A sea buoy of 7.5 kg is moored from the middle of its plastic bottom, and this part spreads the pull of 1,000 N into the hull. It also puts weight low down, so heavier is better.

It sits against the flat roof of a round well, 102 mm across and 21 mm deep, with a 3 mm radius in the corner of the roof. Five M6 threaded inserts open in that roof, evenly spaced at 36 mm from the centre. A stainless clip, 22 mm wide, is welded to the middle of the underside and holds an 8 mm D-ring. The clip reaches 12.6 mm below the part, and must not stand out of the well, because the buoy stands on its bottom. The D-ring folds flat with 1.6 mm of air above it and passes under the screws. Constant salt water; 1,500 a year.

The clip's 12.6 mm leaves 8.4 mm of the well's depth, so the plate is 8 mm thick. A diameter of 96 mm keeps its edge off the 3 mm radius in the corner. That makes about 0.45 kg, as much weight as the place allows.

I choose 316 stainless for the salt and because the clip is welded to it. A plain disc suits laser cutting. The five holes are then countersunk at 90° for M6 heads, since a raised head would foul the folded D-ring in its 1.6 mm of air. The holes are 6.6 mm, the usual clearance for M6, but countersunk heads centre themselves and leave no real play to find five inserts, so the holes for the inserts are drilled through a jig with the plate's pattern.

Strength is not the limit: treated as a disc carried at the screw circle, it sees about 20 MPa under 1,000 N. It is passivated after welding.

The part in build123d (millimetres):

```python
"""Ballast plate."""

from build123d import *

SIDES = 5
PITCH = 360 / SIDES
FACES = [k * PITCH for k in range(SIDES)]  # turns from the front, which faces -y
UP = (Align.CENTER, Align.CENTER, Align.MIN)
PLATE_D, PLATE_T, PLATE_SCREW_AT = 96, 8, 36
SUNK_HEAD = 13.44
M6_CLEAR = 6.6


def turned(angles):
    return Locations(*[Rot(0, 0, a) for a in angles])


# Its top lies against the well's roof; the countersinks open in its underside, at z = 0
with BuildPart() as plate:
    Cylinder(PLATE_D / 2, PLATE_T, align=UP)
    with turned(FACES), Locations(Pos(0, -PLATE_SCREW_AT) * Rot(180, 0, 0)):
        CounterSinkHole(M6_CLEAR / 2, SUNK_HEAD / 2, counter_sink_angle=90)

result = plate.part
```
